- Short pipe between two screwed unions in the riser that feeds a spray boom.
- The unions' facing ends stand 15 mm apart on one axis. Each has a socket 15 mm deep for 12.7 mm tube and grips it with a cutting ring.
- Water at 70 bar, 12 l/min, with detergent.
- Braces beside the pipe carry most of the boom's weight, so pressure is the load that counts.
- 10 a year.

Sockets and gap settle the outside: 12.7 mm in diameter and 15 + 15 + 15 = 45 mm long. What remains open is the wall and the material.

A cutting ring bites into the tube and needs metal behind it, so a thin wall that would hold the water is not enough. With 1.5 mm the bore is 9.7 mm. Hoop stress is 7 MPa x 9.7 / (2 x 1.5) = 23 MPa, small for 304. Pressure also tries to push the tube out of its sockets with 7 MPa x 127 mm² = 890 N. The ring's groove has to hold that, which is one more reason not to go thinner.

At 12 l/min the water runs at 2.7 m/s, so the bore costs little pressure. The link is sawn square from drawn tube and deburred; it needs no threads of its own.

The model, in OpenSCAD:

```openscad
// Riser link.

$fn = 96;

PIPE_D = 12.7;
PIPE_WALL = 1.5;
SOCKET = 15;
UNION_LONG = 50;
UNION_AT = [182, 247];

eps = 0.01;

length = UNION_AT[1] - UNION_AT[0] - UNION_LONG + 2 * SOCKET;

module pipe() {
    difference() {
        cylinder(d = PIPE_D, h = length);
        translate([0, 0, -eps])
            cylinder(d = PIPE_D - 2 * PIPE_WALL, h = length + 2 * eps);
    }
}

pipe();
```
